The lower front skin of a low warehouse vehicle, between bumper and top cover. Datum: vehicle centre on the floor, y forward, z up, in mm.

- Outline at z 70: sides at x ±322, corners R117, front arc R780 reaching y 460. The skin leans in by 3 degrees going up.
- It starts at z 70 over the bumper. At the sides it ends at z 202, where the cover rests on it. Ahead of y 360 it ends at z 108, where a separate front panel stands.
- Wheel openings: R128 about the axle at y 0, z 90.
- Posts with M5 threads, screwed from above: tops at z 199 at x ±280, y 130; tops at z 105 at x ±100, y 415.
- It slides on from the front and takes a 100 N push by hand.
- People must notice it from afar.
- 1,500 a year.

At 1,500 a year a mould pays for its detail: flange, ledge and four lugs come with the skin. A thermoformed skin would need the lugs added as separate pieces. I choose ABS, coloured orange right through, so scratches don't show.

The 3 degree lean serves as draft. Every inward feature lies at the top of its wall: a 12 mm flange at z 202 under the cover, a ledge at z 108 under the front panel, and the lugs level with them. So the core draws out downward and none of them needs a slide.

The wall is 3.6 mm, the flanges and lugs 3 mm. The flange and ledge stiffen the upper edges, which would otherwise give under a hand. The lugs have 6 mm holes, which leave the M5 screws half a millimetre each way. Where the skin steps down for the panel, its corners are rounded to R8.

The model, in FreeCAD:

```python
"""Front shell."""

import math
import FreeCAD as App
import Part
from FreeCAD import Vector

END_R, END_ANGLE, CORNER_R = 780, 18, 117
HALF_LENGTH = 460
HALF_WIDTH = CORNER_R + (END_R - CORNER_R) * math.sin(math.radians(END_ANGLE))
LEAN, WALL, SHELL_WALL, SEAM = 3, 3, 3.6, 0.3
SHELL_Z = 70
BAND_Z = 108
COVER_Z = 202
FRONT_PANEL_Y = 360
PANEL_DRAFT = 2
BAND_R = 8
FLANGE_W = 12
ARCH_R = 128
SIDE_POST = (280, 130)
BAND_POST = (100, 415)
WHEEL_D = 180
AXLE_Z = WHEEL_D / 2
SIDES = (1, -1)


def tan(angle):
    return math.tan(math.radians(angle))


def polar(radius, angle):
    return radius * math.cos(math.radians(angle)), radius * math.sin(math.radians(angle))


def lug(x0, x1, y0, y1, top, radius, post):
    """A rounded plate, its top at the given height, with a hole over its post."""
    plate = Part.makeBox(abs(x1 - x0), y1 - y0, WALL, Vector(min(x0, x1), y0, top - WALL))
    plate = plate.makeFillet(radius, [e for e in plate.Edges if e.BoundBox.ZLength > WALL / 2])
    return plate.cut(Part.makeCylinder(6 / 2, 3 * WALL, Vector(post[0], post[1], top - 2 * WALL)))


def lean(z, inward=0):
    """A point of a section through the skin: how far out from the plan's outline, and how high."""
    return -(z - SHELL_Z) * tan(LEAN) - inward, z


END_CENTRE = Vector(0, HALF_LENGTH - END_R, 0)
CORNER_CENTRE = END_CENTRE + Vector(*polar(END_R - CORNER_R, 90 - END_ANGLE))


def rim():
    """The front half of the plan's outline."""
    a, b, c = (CORNER_CENTRE + Vector(*polar(CORNER_R, angle)) for angle in (0, 36, 90 - END_ANGLE))

    def mirrored(p):
        return Vector(-p.x, p.y, 0)

    line = [
        Part.LineSegment(Vector(a.x, 0, 0), a),
        Part.Arc(a, b, c),
        Part.Arc(c, Vector(0, c.y + c.x * tan(END_ANGLE / 2), 0), mirrored(c)),
        Part.Arc(mirrored(c), mirrored(b), mirrored(a)),
        Part.LineSegment(mirrored(a), Vector(-a.x, 0, 0)),
    ]
    return Part.Wire([edge.toShape() for edge in line])


def wrap(section):
    """A section, as its corners (out, z), led round the front half of the body."""
    points = [Vector(HALF_WIDTH + out, 0, z) for out, z in section]
    return rim().makePipeShell([Part.makePolygon(points + points[:1])], True, False)


def panel_edge(y, z):
    return y - (z - BAND_Z) * tan(PANEL_DRAFT), z


def panel_room(y):
    """What an end panel takes out of its shell; it rounds the side wall's top corner too."""
    outline = [panel_edge(y, BAND_Z), (600, BAND_Z), (600, 300),
               (y - 30, 300), (y - 30, COVER_Z + SEAM), panel_edge(y, COVER_Z + SEAM)]
    points = [Vector(-500, *p) for p in outline]
    room = Part.Face(Part.makePolygon(points + points[:1])).extrude(Vector(1000, 0, 0))
    edges = [e for e in room.Edges
             if e.BoundBox.XLength > 500 and abs(e.CenterOfMass.y - y) < 10 and e.CenterOfMass.z < 299]
    return room.makeFillet(BAND_R, edges)


def wheel_room():
    """The opening for a wheel arch, right through the body."""
    y, z = polar(ARCH_R, 1)
    foot = y + (AXLE_Z + z) * tan(1)
    front, back = Vector(-500, y, AXLE_Z + z), Vector(-500, -y, AXLE_Z + z)
    arch = Part.Arc(front, Vector(-500, 0, AXLE_Z + ARCH_R), back).toShape()
    legs = Part.makePolygon([back, Vector(-500, -foot, 0), Vector(-500, foot, 0), front])
    return Part.Face(Part.Wire([arch] + legs.Edges)).extrude(Vector(1000, 0, 0))


panel_y = FRONT_PANEL_Y

part = wrap([lean(SHELL_Z), lean(COVER_Z), lean(COVER_Z, FLANGE_W), lean(COVER_Z - WALL, FLANGE_W),
             lean(COVER_Z - WALL, SHELL_WALL), lean(SHELL_Z, SHELL_WALL)])
part = part.cut(panel_room(panel_y))
ledge = wrap([lean(BAND_Z - WALL, 1), lean(BAND_Z, 1), lean(BAND_Z, FLANGE_W), lean(BAND_Z - WALL, FLANGE_W)])
ledge = ledge.common(Part.makeBox(1000, 500, 500, Vector(-500, panel_y + BAND_R + 1, 0)))
part = part.fuse(ledge).removeSplitter()

lugs = []
for s in SIDES:  # lugs on the side posts
    lugs.append(lug(s * (SIDE_POST[0] - 11), s * (HALF_WIDTH - 12), SIDE_POST[1] - 16, SIDE_POST[1] + 16,
                    COVER_Z, 5, (s * SIDE_POST[0], SIDE_POST[1])))
for s in SIDES:  # lugs on the band posts
    lugs.append(lug(s * (BAND_POST[0] - 14), s * (BAND_POST[0] + 14), BAND_POST[1] - 10, HALF_LENGTH - 12,
                    BAND_Z, 4, (s * BAND_POST[0], BAND_POST[1])))
part = part.multiFuse(lugs).removeSplitter()
part = part.cut(wheel_room())

result = part.removeSplitter()
Part.show(result)
```
